The moving column of a robot lift, a raw steel box section, rides on guide blocks inside it. This part ties the two blocks of one rail together and carries the column's wall.

Heights are from the column's lower end, widths from the rail's middle.
- Guide blocks centred at 47 and 243 mm, each 48 wide and 84 long, with four M6 threads, 8 deep, on a 35 × 35 mm square.
- The column's inner face lies 8 mm from the blocks' tops. At least 1.5 mm of that is kept for resin, cast in to take up the raw wall's errors; the surface under it must be free of screw heads.
- The column is screwed on with M6 at ±38, 17.5 above and below each block's middle, and located by two 8 mm dowels per block at ±38, level with its middle.
- Two grease fittings with M6 studs, reached from below.
- Side load: 3.4 kN at each block.
- The column is 160 mm wide inside, and its wall is 5 mm thick. 600 a year.

With 8 mm between block and column, and resin in part of it, I have room for a 6 mm plate and 2 mm of resin. Bright flat bar, 100 × 6 mm in S235, has the thickness and flatness as bought, so the piece is only sawn to 275 mm, drilled in a jig and zinc plated.

The block screws are countersunk, so that their heads lie under the resin; 2.6 mm of plate stays beneath the cones. M6 × 12 screws then reach 6 mm into the blocks. The column's screws go into threads in the plate, since no nut could be held behind it.

Side load goes through the dowels: 3.4 kN on two of 8 mm that reach 5 mm into the plate is 43 MPa. Their holes are reamed through the column once the resin has set, so they fit wherever the column was trued.

The grease fittings hang 13 mm above the lower end, within reach from below.

The model, in CadQuery:

```python
"""Carriage. Ties the two blocks of one rail together; its lower end lines up with the column's.

Drawn with height along y, counted from the floor, so that its lower end is at y = 245. The blocks' tops are at z = 0."""

import math
import cadquery as cq

CLEAR = {3: 3.4, 4: 4.5, 5: 5.5, 6: 6.6, 8: 9, 10: 11, 12: 13.5, 16: 17.5}
SUNK = 2.24  # ISO 10642: head over thread
LIFT_RANGE = (-10, 590)
COLUMN_BOTTOM = 245
RAIL_LONG = 880
RAIL_START = 240
BLOCK_LONG = 84
BLOCK_SCREWS = [(u * 17.5, v * 17.5) for u in (-1, 1) for v in (-1, 1)]
CARRIAGE_WIDE, CARRIAGE_THICK, CARRIAGE_ROW = 100, 6, 38
COLUMN_PIN = (8, 12)  # diameter and length; two a block carry its 3.4 kN of side load, at 43 MPa on the column's 5 mm wall
RAIL_END = RAIL_START + RAIL_LONG
BLOCK_Z = (COLUMN_BOTTOM + 5 + BLOCK_LONG / 2, RAIL_END - LIFT_RANGE[1] - BLOCK_LONG / 2)
BLOCK_NIPPLES = [(side * CARRIAGE_ROW, COLUMN_BOTTOM + 13) for side in (-1, 1)]


def block_screws():
    return [(u, z + v) for z in BLOCK_Z for u, v in BLOCK_SCREWS]


def column_screws(heights=BLOCK_Z):
    return [(math.copysign(CARRIAGE_ROW, u), z + v) for z in heights for u, v in BLOCK_SCREWS]


def column_pins(heights=BLOCK_Z):
    return [(side * CARRIAGE_ROW, z) for z in heights for side in (-1, 1)]


CARRIAGE_SPAN = (COLUMN_BOTTOM, BLOCK_Z[1] + 32)

plate = (
    cq.Workplane("XY")
    .center(0, sum(CARRIAGE_SPAN) / 2)
    .rect(CARRIAGE_WIDE, CARRIAGE_SPAN[1] - CARRIAGE_SPAN[0])
    .extrude(CARRIAGE_THICK)
    .faces(">Z")
    .workplane(origin=(0, 0, 0))
    .pushPoints(block_screws())
    .cskHole(CLEAR[6], 2 * SUNK * 3, 90)
    .pushPoints(column_screws() + BLOCK_NIPPLES)
    .hole(6)
    .pushPoints(column_pins())
    .hole(COLUMN_PIN[0])
)

result = plate
```
